Under the keel of a pool cleaner runs a strap that guides the finned disc's post and bears on it when the cleaner stands out of the water: up to 14 N near s = 97.

Measure s along the tube's axis from the floor, and v square to it, negative below. The keel's underside goes from s 61, v -37 to s 121, v -47, steps down to s 135, v -63.5 and ends at s 188, v -72. From there its end face, which the strap covers, rises to s 196, v -42, just under a collar. The post's head is up to 3 mm wide and stands between s 94 and 113, reaching up to v = -53. Below the head the post is 21 mm wide, and this shoulder, at s 94 to 97, is what bears on the strap.

On the centre line the keel has a pilot for a 2.9 mm screw at s = 77, locating holes of 3.4 mm at s = 141 and 165, and holes for M4 screws at s = 153 and 177, which go on into a weight inside.

Stay within 30 mm of width. Sun, chlorine; 60,000 a year.

The post's head needs room above the strap, so the strap bridges from the screw at s = 77 to the keel's step at s = 135. A slot of 26 x 4 mm in the bridge keeps the post in line and lets it rise and tilt.

The bridge carries 14 N over 58 mm: 14 x 58/4 = 200 N mm. Counting only 20 mm of the 2.4 mm outer wall beside the slot, the section modulus is 19 mm³ and the stress 11 MPa, which ASA bears. The side walls of the channel section lower it further.

The strap is about 25 mm wide. A 10 mm boss fills the gap to the keel at the 2.9 mm screw. Two dowels locate the strap before any screw goes in, and the M4 screws clamp strap, keel and weight together. All heads lie in recesses.

ASA suits the sun. Injection moulding forms channel, dowels and recesses at once, with the flanks drafted.

The model, in OpenSCAD:

```openscad
// Keel strap.

$fn = 96;

WALL = 2.4;
DRAFT = 1;
PIN_DRAFT = 0.6;
PIN_SLOPE = tan(PIN_DRAFT);
CLEAR_D = 3.3;
HEAD_ROOM_D = 6.4;
PILLAR_D = 10;
LEAD_IN = 0.4;  // of the dowels
LOCATING_PLAY = 0.2;  // how much slimmer than CLEAR_D they are
DOWEL_D = CLEAR_D - LOCATING_PLAY;
KEEL_SCREW_S = 77;
COLLAR_S = 195;
KEEL_FLOOR = [[61, -37], [77, -42], [100, -46], [121, -47], [128, -52], [135, -63.5], [188, -72]];
STRAP = [[63, -43.5], [79, -52], [101, -61], [135, -70], [192, -79], [198, -68], [203, -54], [207, -42]];  // its outer face
STRAP_HALF = 12.5;
STRAP_SEAT = -45.5;  // of its front screw
STRAP_SLOT = [90, 116, 4];  // from s, to s, width
STRAP_DOWELS = [[141, -62.5], [165, -66]];  // s, v of the tips
BALLAST_SCREWS = [[153, -69.5], [177, -73]];
SPLINE_STEPS = 24;  // per span

// Distance along the chords of p, up to point k.
function chord_length(p, k) = k == 0 ? 0 : chord_length(p, k - 1) + norm(p[k] - p[k - 1]);

// Slope at point k of the cubic through it and the next three points in direction d.
function end_slope(t, p, k, d) =
    let (
        t0 = t[k], t1 = t[k + d], t2 = t[k + 2 * d], t3 = t[k + 3 * d],
        a = (p[k + d] - p[k]) / (t1 - t0),
        b = (p[k + 2 * d] - p[k + d]) / (t2 - t1),
        c = (p[k + 3 * d] - p[k + 2 * d]) / (t3 - t2),
        ab = (b - a) / (t2 - t0),
        bc = (c - b) / (t3 - t1)
    )
    a + ab * (t0 - t1) + (bc - ab) / (t3 - t0) * (t0 - t1) * (t0 - t2);

// Settles the inner slopes m so that the curvature is continuous.
function relax(t, p, m, rounds = 40) =
    rounds == 0 ? m :
    relax(t, p, [
        for (k = [0 : len(p) - 1])
            k == 0 || k == len(p) - 1 ? m[k] :
            let (g = t[k] - t[k - 1], h = t[k + 1] - t[k])
            (3 * (h / g * (p[k] - p[k - 1]) + g / h * (p[k + 1] - p[k])) - h * m[k - 1] - g * m[k + 1]) / (2 * (g + h))
    ], rounds - 1);

// A smooth curve through four or more points.
function spline(p) =
    let (
        n = len(p) - 1,
        t = [for (k = [0 : n]) chord_length(p, k)],
        first = end_slope(t, p, 0, 1),
        last = end_slope(t, p, n, -1),
        m = relax(t, p, [for (k = [0 : n]) k < n ? first : last])
    )
    concat([
        for (k = [0 : n - 1], j = [0 : SPLINE_STEPS - 1])
            let (u = j / SPLINE_STEPS, w = 1 - u, h = t[k + 1] - t[k])
            p[k] * (1 + 2 * u) * w * w + p[k + 1] * (3 - 2 * u) * u * u + h * u * w * (m[k] * w - m[k + 1] * u)
    ], [p[n]]);

// An open row of points, moved to its left.
function inset(points, by) = [
    for (k = [0 : len(points) - 1])
        let (
            step = points[min(k + 1, len(points) - 1)] - points[max(k - 1, 0)],
            way = step / norm(step)
        )
        points[k] + by * [-way[1], way[0]]
];

// The strap's outer face, moved inward by lift: along the keel, then up its end.
function strap_corner(lift) = STRAP[4] + lift * [-0.7, 0.9];

function strap_along(lift = 0) =
    let (row = inset(STRAP, lift))
    spline([for (k = [0 : 4]) k < 4 ? row[k] : strap_corner(lift)]);

function strap_end(lift = 0) =
    let (
        row = inset(STRAP, lift),
        curve = spline([for (k = [4 : 7]) k > 4 ? row[k] : strap_corner(lift)])
    )
    [for (k = [1 : len(curve) - 1]) curve[k]];

function strap_under(lift = 0) = concat(strap_along(lift), strap_end(lift));

// A side outline in (s, v), drawn right across the tube.
module across(outline, half = 20) {
    rotate([0, -90, 0])
        linear_extrude(height = 2 * half, center = true)
            polygon(outline);
}

// A round boss or core pin, d across at its start, that narrows along way (1 or -1 in y).
module peg(d, start, way, length, draft = DRAFT) {
    translate(start)
        rotate([-90 * way, 0, 0])
            cylinder(h = length, r1 = d / 2, r2 = d / 2 - length * tan(draft));
}

// A locating pin, d across behind the lead-in at its tip, that widens toward its root.
module dowel(tip, length, d = DOWEL_D) {
    r = d / 2;
    translate(tip)
        rotate([90, 0, 0])
            rotate_extrude()
                polygon([[0, 0], [r - LEAD_IN, 0], [r, LEAD_IN], [r + length * PIN_SLOPE, length], [0, length]]);
}

module strap_wedge(half, lean) {
    translate([0, 0, 50])
        linear_extrude(height = 170)
            polygon([[-half, -82], [half, -82], [half - lean, -30], [lean - half, -30]]);
}

module band() {
    across(concat(
        strap_under(),
        [[COLLAR_S + 1, STRAP[7][1]], [KEEL_FLOOR[6][0] + 0.2, KEEL_FLOOR[6][1]]],
        spline([KEEL_FLOOR[5], [100, -54.5], [78, -45.6], [62, -38.2]])
    ));
}

module channel() {
    difference() {
        intersection() {
            across(concat(strap_under(WALL), [[STRAP[7][0] - WALL, -20], [55, -20], [55, -34]]));
            strap_wedge(STRAP_HALF - WALL - 0.5, -0.6);
        }
        for (b = BALLAST_SCREWS)
            peg(12.6, [0, b[1] + 6, b[0]], -1, 14, -DRAFT);
    }
}

module boss() {
    intersection() {
        peg(PILLAR_D, [0, -40, KEEL_SCREW_S], -1, 14, -DRAFT);
        across(concat(strap_along(1), spline([for (k = [3 : -1 : 0]) KEEL_FLOOR[k]])));
    }
}

module screw_hole(s, v, head, shank) {
    peg(head, [0, v, s], -1, 10, -DRAFT);
    peg(shank, [0, v - 1, s], 1, 9, PIN_DRAFT);
}

difference() {
    union() {
        difference() {
            intersection() {
                band();
                strap_wedge(STRAP_HALF, 0.6);
            }
            channel();
        }
        boss();
        for (p = STRAP_DOWELS)
            dowel([0, p[1], p[0]], 7.5);
    }

    // for the head of the finned disc's post
    translate([0, -50, 0])
        rotate([90, 0, 0])
            linear_extrude(height = 20)
                hull()
                    for (s = [STRAP_SLOT[0] + STRAP_SLOT[2] / 2, STRAP_SLOT[1] - STRAP_SLOT[2] / 2])
                        translate([0, s])
                            circle(d = STRAP_SLOT[2]);

    for (b = BALLAST_SCREWS)
        screw_hole(b[0], b[1], 8.6, 4.5);
    screw_hole(KEEL_SCREW_S, STRAP_SEAT, HEAD_ROOM_D, CLEAR_D);
}
```
